A rocker turns on a small bearing at a robot arm's elbow, and this piece holds that bearing in place from one side. Zero is the bearing's open face, positive outward. The bearing has an 8 mm bore and is 3.5 mm wide; behind it, at -3.5 mm, its inner ring rests on a fixed sleeve. The forearm's aluminium wall lies at 2.3 to 4.8 mm with a 9 mm hole, but folding may shift it by 0.3 mm. At 6.8 mm stands the inner ring of the elbow's main bearing, 8.4 mm outside. A 4.99 mm pin runs through everything. The rocker loads its bearing with up to 40 N, and the wall passes about 100 N to the pin. Annual demand is 300 pieces.

The wall's place is uncertain, so it must not decide where this piece stops. The body is a plain 9.02 mm cylinder, 6.3 mm long, that presses through the 9 mm hole from outside until its shoulder meets the rocker bearing's inner ring and clamps it against the sleeve. The body is longer than the wall on both sides, so a shift of 0.3 mm changes nothing.

Ahead of the shoulder a 7.99 mm spigot enters the bearing. It must stay short of the ring's width, or it touches the sleeve and spoils the clamping. A bearing of normal class may be 0.12 mm narrow, and in a 3.38 mm ring a spigot of 3.45 mm would meet the sleeve 0.07 mm before the shoulder clamps. The spigot is therefore 3.2 mm long, which leaves 0.18 mm in the narrowest ring. At the outer end a 6.6 mm nose, 0.5 mm long, meets only the inner ring of the main bearing. The bore is 5.02 mm for the pin. Spigot, seat and bore are turned from brass in one chucking, and the nose in a second.

The part in FreeCAD (millimetres):

```python
"""Elbow bush. Pressed through the forearm's far side until its shoulder, at z = 0, clamps the rocker's bearing against the sleeve."""

import FreeCAD as App
import Part
from FreeCAD import Vector

LEAD = 0.3
SLIP, PRESS = 0.01, 0.02
SPIGOT_GAP = 0.3  # from the spigot's end to the sleeve; a normal-class ring may be 0.12 narrow
BLOCK_Y = -3
BLOCK_W = 18
UPPER_HALF = 18.5
ELBOW_BEARING = (5, 13, 4, 15, 1)  # F695ZZ, the elbow's main bearing
ROCKER_BEARING = (8, 12, 3.5, 13.6, 0.8)  # MF128ZZ
BUSH_BORE, BUSH_LEAD, BUSH_NOSE_D, BUSH_NOSE_L = 5.02, 0.15, 6.6, 0.5
ELBOW_BUSH_D = 9
ROCKER_Y = BLOCK_Y + BLOCK_W / 2
ELBOW_FAR = UPPER_HALF + ELBOW_BEARING[4] - ELBOW_BEARING[2]  # the main bearing's inner face, from the arm's middle plane
ROCKER_BEARING_Y = ROCKER_Y - ROCKER_BEARING[4] + ROCKER_BEARING[2]
ELBOW_BUSH_L = ELBOW_FAR - ROCKER_BEARING_Y

spigot = ROCKER_BEARING[2] - SPIGOT_GAP
bore_r = BUSH_BORE / 2
nose_r = BUSH_NOSE_D / 2
body_r = (ELBOW_BUSH_D + PRESS) / 2
spigot_r = (ROCKER_BEARING[0] - SLIP) / 2

# Half section: radius and height
section = [
    (bore_r + BUSH_LEAD, -spigot),
    (bore_r, -spigot + BUSH_LEAD),
    (bore_r, ELBOW_BUSH_L - BUSH_LEAD),
    (bore_r + BUSH_LEAD, ELBOW_BUSH_L),
    (nose_r, ELBOW_BUSH_L),
    (nose_r, ELBOW_BUSH_L - BUSH_NOSE_L),
    (body_r, ELBOW_BUSH_L - BUSH_NOSE_L),
    (body_r, BUSH_LEAD),
    (body_r - BUSH_LEAD, 0),
    (spigot_r, 0),
    (spigot_r, -spigot + LEAD),
    (spigot_r - LEAD, -spigot),
]
profile = Part.makePolygon([Vector(r, 0, z) for r, z in section + section[:1]])
bush = Part.Face(profile).revolve(Vector(0, 0, 0), Vector(0, 0, 1), 360)

result = bush
Part.show(result)
```
